Two hand-pinched levers on one pivot need a spring to drive them apart and press a glass tube. It lives in a closed ring-shaped room 18.8 mm outside, 12.4 mm inside and 9.3 mm high, with one leg in each lever, in slots 2.1 mm wide that end 13.8 mm from the axis and stand 139 degrees apart at rest. At rest it should give about 125 N mm, and after a further 82 degrees of winding no more than 600 N mm, in a place that sees splashes of water and ethanol; 60,000 are needed a year.

The torque may rise by 475 N mm over 82 degrees, so the rate must stay under 5.8 N mm per degree. Wire of 1.6 mm on a 16 mm mean coil with 4.5 turns gives 206,000 × 1.6⁴/(64 × 16 × 4.5) = 293 N mm per radian, about 5 per degree. Wound up 25 degrees at rest, it starts at 125 N mm and ends at 535.

That end torque makes 32 × 535/(π × 1.6³) = 1,330 MPa. It takes hard spring steel, loaded in the direction that winds the coil tighter.

The coil is 17.6 mm outside and about 9.1 mm high. Fully wound it gains a quarter turn and shrinks to about 13.6 mm inside, still clear of the 12.4 mm core.

Both legs turn outward through a 3.2 mm bend and end 13.2 mm from the axis, short of the slot ends. The model shows the spring as fitted at rest, with its legs 140 degrees apart; free, they must stand 165 degrees apart, on a mean coil of about 16.2 mm, or the 25 degrees of winding are lost. The spring is coiled on a wire former, stress relieved, zinc plated against splashes and baked.

The model, in build123d:

```python
"""Torsion spring, drawn as fitted at rest, wound up 25 degrees; this is not its free shape. The lower leg lies along X, with its middle at z = 0."""

from math import asin, cos, degrees, radians
from build123d import *

LUG_ANGLE = 69.5
WIRE = 1.6
COIL_D = 16
COIL_PITCH = 1.65
FULL_TURNS = 4
LEG_R = 3.2
LEG_END = 13.2
LEG_LEAN = 0.6
LEG_LEAD = degrees(asin(LEG_R / (COIL_D / 2 + LEG_R)))  # from a leg to the end of the coil
LEG_KNEE = (COIL_D / 2 + LEG_R) * cos(radians(LEG_LEAD))  # where a leg's straight begins
WRAP = 360 * (FULL_TURNS + 1) - 2 * (LUG_ANGLE + LEG_LEAN + LEG_LEAD)

r, height = COIL_D / 2, COIL_PITCH * WRAP / 360
with BuildLine() as leg:
    Line((LEG_END, 0), (LEG_KNEE, 0))
    JernArc((LEG_KNEE, 0), (-1, 0), LEG_R, 90 - LEG_LEAD)
coil = Rot(Z=-LEG_LEAD) * Edge.make_helix(COIL_PITCH, height, r, lefthand=True)
upper = Pos(Z=height) * Rot(Z=-WRAP - 2 * LEG_LEAD) * Rot(X=180) * leg.wire()
with BuildPart() as spring:
    with BuildSketch(Plane.YZ.offset(LEG_END)):
        Circle(WIRE / 2)
    sweep(path=Wire([*leg.edges(), coil, *upper.edges()]))

result = spring.part
```
